An air cylinder that tilts a gripper has to rock on a pivot at its rear end, and this part connects the two. Taking the pivot axis as datum, the cylinder's 52 mm square rear face lies 13 mm below, with four M5 screws on a 40 mm square that stand 8 mm out of it. The pivot is a ground 9.96 mm pin that must turn with this part, and its outer bearings have side washers whose faces are 50.4 mm apart. A fixed plate lies 13 mm above the axis. The cylinder leans between 4.7° and 7.1° and pushes with 754 N. Thirty a year.

I treat this as a solid block between pin and cylinder, milled from aluminium. At 50 mm wide it fits between the washers, and the 10 mm bore, reamed from both sides, carries 754 N at about 1.5 MPa.

The foot is the full 13 mm down to the cylinder. The M5 threads are 11 mm deep there, so all 8 mm of screw is used. Above the axis I stop at 8 mm: leaning at 7.1°, the corner rises to about 11 mm and still clears the plate overhead.

To make the pin turn with the block, an M4 set screw comes in from the back. Its hole is opened to 4.5 mm for the first 12 mm, so that a short screw reaches the pin and only the inner part is threaded. The upright edges are rounded to 4 mm.

CAD program (CadQuery, mm):

```python
"""Trunnion. Rear eye of the cylinder; origin on the upper pivot."""

import cadquery as cq

LEAD_IN = 0.5                                   # chamfer of bores and outer edges
THREAD_LEAD = 0.3                               # chamfer of tapped mouths
G18, G18_PITCH, G18_CORE = 9.728, 0.907, 8.8    # ISO 228 G1/8
PITCH = {3: 0.5, 4: 0.7, 5: 0.8, 8: 1.25, 10: 1.5, G18: G18_PITCH}
CORE = {3: 2.5, 4: 3.3, 5: 4.2, 8: 6.8, 10: 8.5, G18: G18_CORE}
CLEAR = {3: 3.4, 4: 4.5, 5: 5.5, 8: 9, 10: 11, 16: 16.5}
LUG_T = 16
LUG_GAP = 18
PIVOT_D = 10
TRUNNION_TOP, TRUNNION_FOOT, TRUNNION_R, TRUNNION_THREAD, SET_SCREW_SINK = 8, 13, 4, 11, 12
BARREL_W = 52
BOLT_PITCH = 40
LUG_OUT = LUG_GAP / 2 + LUG_T


def core_depth(d, depth):
    return depth + 2 * PITCH[d]


trunnion = (
    cq.Workplane("XY", origin=(0, 0, -TRUNNION_FOOT))
    .rect(BARREL_W, 2 * LUG_OUT)
    .extrude(TRUNNION_FOOT + TRUNNION_TOP)
    .edges("|Z")
    .fillet(TRUNNION_R)
    .faces("|Z")
    .edges()
    .chamfer(LEAD_IN)
)

for side in ("<Y", ">Y"):
    trunnion = (
        trunnion.faces(side)
        .workplane(origin=(0, 0, 0))
        .cskHole(PIVOT_D, PIVOT_D + 2 * LEAD_IN, 90, 2 * LUG_OUT)
    )

# Chamfered tapped holes, with the core drilled two pitches further.
trunnion = (
    trunnion.faces("<Z")
    .workplane(origin=(0, 0, 0))
    .rarray(BOLT_PITCH, BOLT_PITCH, 2, 2)
    .cskHole(5, 5 + 2 * THREAD_LEAD, 90, TRUNNION_THREAD)
    .faces("<Z")
    .workplane(origin=(0, 0, 0))
    .rarray(BOLT_PITCH, BOLT_PITCH, 2, 2)
    .hole(CORE[5], core_depth(5, TRUNNION_THREAD))
)

# set screw
trunnion = (
    trunnion.faces(">X")
    .workplane(origin=(0, 0, 0))
    .hole(CLEAR[4], SET_SCREW_SINK)
    .faces(">X")
    .workplane(origin=(0, 0, 0))
    .hole(4, BARREL_W / 2)
)

result = trunnion
```
